Behind the anode of an ion source, a replaceable shield stops ions from striking the magnet, yet lets gas through. It touches no electric circuit.

Positions are radius and angle about the axis.
- Anode above: throat 23 mm in diameter, widening at the underside to a 32 mm gas chamber.
- Gas plate 6 mm below the anode's underside, its middle raised by 1 mm over a 37 mm circle, with six 1 mm jets at 14 mm radius, every 60 degrees from 0.
- Ceramic spacers 2 mm high bear on both faces at 23.6 mm radius, 30, 150 and 270 degrees. Ceramic necks of 4.8 mm pass there and at 60 degrees.
- Live screw heads, 5.7 mm wide, hang 1.65 mm below the anode at 24.3 mm radius, 90, 210 and 330 degrees. Keep 1.5 mm from them.
- Earthed wall: bore 58 mm.
- Argon, oxygen and nitrogen plasma; eroded by ions. Cheap to replace.
- 150 a year, spares extra.

Ions wear this piece away, so it should be cheap and simple: a flat disc laser cut from 304 stainless. The spacers leave 2 mm of the 6 mm, and that is its thickness.

Six 4 mm holes stand over the gas jets at 14 mm radius. Their inner edges are at 12 mm, outside the throat's 11.5 mm, so ions that come straight down meet solid metal. Their outer edges are at 16 mm, level with the rim of the anode's gas chamber.

Four 5 mm holes take the ceramic necks. The screw heads end only 0.35 mm above the disc, so three notches 9 mm wide, open to the rim, give them 1.65 mm all round.

At 55 mm diameter the disc clears the earthed wall by 1.5 mm. Its faces are tumbled matt in alumina grit so that it radiates its heat.

The model, in build123d:

```python
"""Reflector."""

from math import cos, radians, sin
from build123d import *

BUSH_HOLE = 5
STACK_D, STACK_R, STACK_ANGLES, PIN_ANGLE = 55, 23.6, (30, 150, 270), 60
CLAMP_R = 24.3
CLAMP_ANGLES = (90, 210, 330)
HEAD_ROOM = 9
REFLECTOR_T = 2
GAS_HOLES = 6
JET_R = 14
JET_D = 4
UP = (Align.CENTER, Align.CENTER, Align.MIN)


def polar(r, angle, across=0):
    a = radians(angle)
    return r * cos(a) - across * sin(a), r * sin(a) + across * cos(a)


def around(r, angles):
    return [polar(r, angle) for angle in angles]


STACK_AT = around(STACK_R, STACK_ANGLES)
JET_AT = around(JET_R, range(0, 360, 360 // GAS_HOLES))
PIN_AT = [polar(STACK_R, PIN_ANGLE)]
REFLECTOR_HOLES = [(JET_D, JET_AT), (BUSH_HOLE, STACK_AT + PIN_AT)]


def pierce(holes):
    """Through holes along z in the piece that is being built."""
    for d, places in holes:
        with Locations(*places):
            Hole(d / 2)


def notches(r, angles, width, height):
    """Slots in from the rim, their round inner ends centred at radius r, in the disc that is being built."""
    with BuildSketch() as slots:
        for angle in angles:
            SlotCenterPoint(polar(STACK_D / 2, angle), polar(r, angle), width)
    extrude(slots.sketch, height, mode=Mode.SUBTRACT)


with BuildPart() as reflector:
    Cylinder(STACK_D / 2, REFLECTOR_T, align=UP)
    notches(CLAMP_R, CLAMP_ANGLES, HEAD_ROOM, REFLECTOR_T)  # clear of the live screw heads
    pierce(REFLECTOR_HOLES)

result = reflector.part
```
